- Keeps a ball bearing in its seat when a user pulls the cleaning pad off the wheel below: about 50 N, straight down.
- Datum: the bearing's axis and the chassis's underside, with which the bearing is flush.
- Bearing: outer ring 24 mm outside and 18.4 mm inside. The inner ring, 17.9 mm across, turns, and so does the wheel's 17 mm boss below it.
- Three holes for 2.2 mm screws at 15.8 mm radius, at 30, 150 and 270°. Heads are 4.2 mm across and 1.8 mm high.
- The wheel's upper face turns 3.5 mm below the underside.
- Damp air. Yearly need: 200,000.

Height decides this part. Of the 3.5 mm above the wheel, the screw heads take 1.8 mm. A plate of 0.8 mm leaves 0.9 mm of running clearance. At that thickness steel is the natural choice, galvanised against the damp and stamped flat.

The 20.8 mm bore covers 1.6 mm of the outer ring all round, yet stays clear of the inner ring and the wheel's boss, which turn. The pull of 50 N shares out to about 17 N a screw.

The outline is a hexagon with three long corners, at the screws, and three short ones between them. It leaves about 1.8 mm of metal beside each 2.4 mm hole and at least 3.7 mm round the bore. All corners are rounded.

The model, in build123d:

```python
"""Bearing plate. Keeps the bearing's outer ring in the chassis when the cleaning pad is pulled off.

The bearing's axis is z. The plate's lower face is z = 0; its upper face, z = 0.8, lies against the chassis's underside.
"""

import math
from build123d import *

PAD_X = 74                      # the bearing's axis from the robot's middle; the plate is drawn about its own axis and doesn't use it
SMALL_CLEAR_R = 1.2
KEEPER = [(20, 30, 3), (14.6, 90, 8)]                   # bearing plate: radius, angle and rounding of two corners in each third
KEEPER_T, KEEPER_BORE_R, KEEPER_SCREW_R = 0.8, 10.4, 15.8


def polar(r, degrees):
    return r * math.cos(math.radians(degrees)), r * math.sin(math.radians(degrees))


def outline(corners, grow=0.0, z=0.0):
    """A face at height z from corners (x, y, radius) that run anticlockwise, with every side moved out by grow."""
    points, turns = [Vector(c[0], c[1], z) for c in corners], []
    for k, corner in enumerate(corners):
        a, b = (points[k] - points[k - 1]).normalized(), (points[(k + 1) % len(points)] - points[k]).normalized()
        left, half = math.copysign(1, a.cross(b).Z), math.radians(a.get_angle(b)) / 2
        out = (a - b).normalized() * left
        tip, r = points[k] + out * (grow / math.cos(half)), corner[2] and max(corner[2] + left * grow, 0.3)
        turns.append((tip - a * (r * math.tan(half)), tip - out * (left * r * (1 / math.cos(half) - 1)), tip + b * (r * math.tan(half))))
    edges = []
    for turn, after in zip(turns, turns[1:] + turns[:1]):
        if (turn[0] - turn[2]).length > 1e-6:
            edges.append(Edge.make_three_point_arc(*turn))
        edges.append(Edge.make_line(turn[2], after[0]))
    return Face(Wire(edges))


def keeper_screws(x=PAD_X):
    return [(x + u, v) for u, v in (polar(KEEPER_SCREW_R, KEEPER[0][1] + turn) for turn in (0, 120, 240))]


def keeper_outline():
    return [(*polar(r, angle + turn), corner) for turn in (0, 120, 240) for r, angle, corner in KEEPER]


with BuildPart() as plate:
    with BuildSketch():
        add(outline(keeper_outline()))
        Circle(KEEPER_BORE_R, mode=Mode.SUBTRACT)
        with Locations(*keeper_screws(0)):
            Circle(SMALL_CLEAR_R, mode=Mode.SUBTRACT)
    extrude(amount=KEEPER_T)

result = plate.part
```
